Two encoders in a robot's wrist joint need a common holder. Heights are from the end face of the motor carrier.
- Carrier: a 49 mm h7 spigot, from −6 to 0 mm, 55 mm across below it.
- Brake: 46 mm across, 0 to 11 mm, with three M3 screws on a 39 mm circle at 60°, 180° and 300°. They run through it into the carrier.
- Motor encoder ring: 30 mm across, top at 14.5 mm.
- Output encoder ring: 30 mm across, underside at 20.5 mm, on a 10 mm tube. The tube runs in a 10 × 15 × 4 mm bearing, which this part holds from 15 to 19 mm.
- Two read heads, 10 × 16 × 3 mm, stand 16 mm from the axis. The one at 120° faces down, the one at 240° faces up. Each needs a 0.5 mm gap to its ring and has two M2 screws, 10 mm apart on a line 18 mm from the axis.
- Leads must get out at 102° and 240°.
- Needed: 1,500 a year.

Both read gaps are 0.5 mm, so one part should set them and the bearing together. I turn the bracket from 6061-T6 bar in two set-ups, with pilot and bearing seat bored from the same side so that they run true, then mill pockets and windows.

It is a lantern over the brake, 52 mm across. Its lower rim centres on the carrier's spigot over 5 mm. It seats on top of the brake, and the brake's own three screws clamp it, so it needs no others.

The plate runs from 15 to 20 mm. The read heads lie flush in 3 mm pockets, one in each face, so the floors of the pockets set the gaps. The bearing is bonded in a seat with a 1 mm lip above it, and the output encoder ring can stop on the bearing.

Three windows, 24 mm wide, at 0°, 120° and 240° let the leads out. The three legs between them stand where the screws are.

CAD program (CadQuery, mm):

```python
"""Small encoder bracket. The end face of the motor carrier is at Z = 17, so the brief's heights are Z - 17."""

import cadquery as cq
import math

r = 40
carrier_r, carrier_top_z = 27.5, 17
tube_bearing = (5, 7.5, 4)  # radii of bore and outside, width
brake_r, brake_t, brake_holes_r = 23, 11, 19.5
encoder_r, encoder_t, ring_gauge, window = 15, 3, 0.5, 24
GLUE = 0.02
FREE = 0.1
LEAD_IN, EDGE = 0.5, 0.3  # chamfers
PILLAR_START = 60
BRACKET_T, BRACKET_WALL, BRACKET_PILOT = 5, 1.5, 5
HEAD_T = 3
HEAD_SIZE = (10, 16)
HEAD_CORNER = 2.5
HEAD_PITCH = 10
READ_GAP = 0.5
HEADS_AT = (120, 240)
CLEAR = {3: 3.4}

brake_top_z = carrier_top_z + brake_t
motor_ring_z = brake_top_z + ring_gauge
bracket_z = motor_ring_z + encoder_t + READ_GAP
bracket_top_z = bracket_z + BRACKET_T
bracket_r, pilot_r, pilot_z = carrier_r - BRACKET_WALL, carrier_r - 2 * BRACKET_WALL, carrier_top_z - BRACKET_PILOT
head_r, head_screw_r = encoder_r + 1, encoder_r + 3


def polar(r, angle):
    return r * math.cos(math.radians(angle)), r * math.sin(math.radians(angle))


def circle_of(r, count, start=0):
    return [polar(r, start + 360 * k / count) for k in range(count)]


def chamfered(points):
    """A closed outline; a point with a third value is a corner chamfered by so much."""
    out = []
    for before, point, after in zip(points[-1:] + points, points, points[1:] + points):
        here = point[:2]
        if len(point) == 2:
            out.append(here)
        else:
            out += [tuple(a + (b - a) * point[2] / math.dist(here, other[:2]) for a, b in zip(here, other)) for other in (before, after)]
    return out


def holes(z, points, d, depth):
    """Tools for holes that go down from a height."""
    return cq.Workplane("XY", origin=(0, 0, z)).pushPoints(points).circle(d / 2).extrude(-depth)


def head_holes(angle):
    (x, y), (dx, dy) = polar(head_screw_r, angle), polar(HEAD_PITCH / 2, angle + 90)
    return [(x + dx, y + dy), (x - dx, y - dy)]


def encoder_bracket_section():
    """A lantern over the brake: centred on the motor carrier, seated on the brake's magnet, with the cable tube's bearing bonded into its plate."""
    top, seat, seat_z, step = bracket_top_z, tube_bearing[1] + GLUE / 2, bracket_z + tube_bearing[2], carrier_top_z + 1
    return [
        (pilot_r, pilot_z, LEAD_IN), (bracket_r, pilot_z, EDGE), (bracket_r, top, EDGE),
        (seat - 0.8, top, EDGE), (seat - 0.8, seat_z), (seat, seat_z), (seat, bracket_z, EDGE),
        (encoder_r + 1, bracket_z), (encoder_r + 1, brake_top_z), (brake_r + FREE, brake_top_z),
        (brake_r + FREE, step, LEAD_IN), (pilot_r, step),
    ]


part = (
    cq.Workplane("XZ")
    .polyline(chamfered(encoder_bracket_section()))
    .close()
    .revolve(360, (0, 0, 0), (0, 1, 0))
)

# windows for the leads leave three legs
opening = cq.Workplane("XY", origin=(0, 0, pilot_z)).box(r, window, bracket_z - pilot_z, centered=(False, True, False))
for angle in (0, 120, 240):
    part = part.cut(opening.rotate((0, 0, 0), (0, 0, 1), angle))

# the read heads lie flush, one in each face
for angle, z in zip(HEADS_AT, (bracket_z, bracket_top_z - HEAD_T)):
    head = (
        cq.Workplane("XY", origin=(head_r, 0, z))
        .rect(*(size + 2 * FREE for size in HEAD_SIZE))
        .extrude(HEAD_T)
        .edges("|Z")
        .fillet(HEAD_CORNER)
        .rotate((0, 0, 0), (0, 0, 1), angle)
    )
    part = part.cut(head).cut(holes(bracket_top_z, head_holes(angle), 2, BRACKET_T))

part = part.cut(holes(bracket_top_z, circle_of(brake_holes_r, 3, PILLAR_START), CLEAR[3], bracket_top_z - brake_top_z))

result = part
```
